A mains power strip has a hollow aluminium body that is open at the end away from its cord. Design the piece that closes it. In mm, x runs inward from the body's end, y from the centre plane, and z is 0 at the front surface and negative toward the back.

1. The front wall's inner face is at z −1.8 and the floor at z −51.2. The sides are 48.4 apart.
2. A tongue runs along each side from z −13 to −27, leaving 43.1 between them at the narrowest.
3. Countersunk M2.5 screws come through the front at x 6.5, y 0, and through each side at x 6.5, z −33.5. They reach 3.2 past the wall.
4. An M4 earth connection sits at y 10, z −22, on bare metal.
5. The body's inside is powder coated, up to 0.07 thick.
6. No 12.5 mm finger may enter. The piece carries no working load, only fault current.
7. Quantity: 10,000 a year.

One piece of 1.5 mm DC01 steel does the job: a plate with three flanges, made in a progressive die and powder coated. The flanges lie behind the front wall and the two sides, where the screws arrive.

A 1.5 mm sheet holds few turns of M2.5, so each screw hole has a drawn collar 1 mm high. The thread is then 2.5 mm long, and the screws reach through it.

The plate is 42.3 mm wide where it passes between the tongues. Above them, ears widen it to 47.8 mm to close the corners. The side flanges start at z −27.5, just below the tongues. Each stands 0.35 mm off the wall, so coat on both faces still leaves about 0.2 mm to slide in.

The notches left at the front corners for bending are about 3 × 4 mm, far too small for a finger. A 4 mm hole takes a pressed earth stud. It goes in before coating; its thread, a 10 mm circle of plate round it on the inside and the three tapped holes are masked, so that the earth sits on bare metal and the screws still enter.

The part in CadQuery (millimetres):

```python
"""End cap."""

import cadquery as cq

WIDTH = 52
DEPTH = 53
WALL = 1.8
INSIDE = WIDTH / 2 - WALL
FLOOR = WALL - DEPTH
SEAM = -15
TONGUE = 2
LAP = 12
SLIP = 0.35  # a side, where the cap slides into the coated body
SCREW_D = 2.5
END_STUD_AT = (10, -22)
STUD_D = 4
CAP_T, CAP_R, CAP_FLANGE, CAP_PLAY, COLLAR_H = 1.5, 1.2, 11, 0.3, 1
CAP_HALF = INSIDE - SLIP - CAP_T - CAP_R
CAP_SCREW, CAP_SCREW_Z = 6.5, -33.5
CAP_EAR = (-6, SEAM + TONGUE + CAP_PLAY)  # ears close the corners over the tongues
CAP_CHEEK = (SEAM - LAP - 0.5, FLOOR + CAP_PLAY)


def collar(plane, origin, height):
    """A drawn and tapped collar, standing on the inner side of a cap's flange."""
    return cq.Workplane(plane, origin=origin).circle((SCREW_D + CAP_T) / 2).extrude(height)


def cap_cheeks(top, bottom):
    """The two side flanges of a cap whose plate lies on x = 0 and whose inside is +x."""
    outer = INSIDE - SLIP
    inner = outer - CAP_T
    return (
        cq.Workplane("XY", origin=(0, 0, bottom))
        .polyline([
            (0, -outer), (CAP_FLANGE, -outer), (CAP_FLANGE, -inner), (CAP_T, -inner),
            (CAP_T, inner), (CAP_FLANGE, inner), (CAP_FLANGE, outer), (0, outer),
        ])
        .close()
        .extrude(top - bottom)
        .edges("|Z").edges(">>X[1]").fillet(CAP_R)
        .edges("|Z").edges("<X").fillet(CAP_R + CAP_T)
    )


# plate and top flange
cap = (
    cq.Workplane("XZ", origin=(0, CAP_HALF, 0))
    .polyline([
        (0, -WALL), (CAP_FLANGE, -WALL), (CAP_FLANGE, -WALL - CAP_T),
        (CAP_T, -WALL - CAP_T), (CAP_T, CAP_CHEEK[1]), (0, CAP_CHEEK[1]),
    ])
    .close()
    .extrude(2 * CAP_HALF)
    .edges(cq.selectors.NearestToPointSelector((CAP_T, 0, -WALL - CAP_T))).fillet(CAP_R)
    .edges(cq.selectors.NearestToPointSelector((0, 0, -WALL))).fillet(CAP_R + CAP_T)
)

ears = (
    cq.Workplane("XY", origin=(0, 0, CAP_EAR[1]))
    .box(CAP_T, 2 * (INSIDE - CAP_PLAY), CAP_EAR[0] - CAP_EAR[1], centered=(False, True, False))
)
cap = cap.union(ears).union(cap_cheeks(*CAP_CHEEK))

# collars on the top flange and on both cheeks
cap = cap.union(collar("XY", (CAP_SCREW, 0, -WALL - CAP_T), -COLLAR_H))
for s in (-1, 1):
    cap = cap.union(collar("XZ", (CAP_SCREW, s * (INSIDE - SLIP - CAP_T), CAP_SCREW_Z), s * COLLAR_H))

# screw holes
top_hole = (
    cq.Workplane("XY", origin=(CAP_SCREW, 0, -WALL - CAP_T))
    .circle(SCREW_D / 2)
    .extrude(2 * CAP_T, both=True)
)
side_holes = (
    cq.Workplane("XZ", origin=(CAP_SCREW, 0, CAP_SCREW_Z))
    .circle(SCREW_D / 2)
    .extrude(WIDTH / 2, both=True)
)

# end stud hole
stud_hole = (
    cq.Workplane("YZ")
    .center(*END_STUD_AT)
    .circle(STUD_D / 2)
    .extrude(2 * CAP_T, both=True)
)

result = cap.cut(top_hole).cut(side_holes).cut(stud_hole)
```
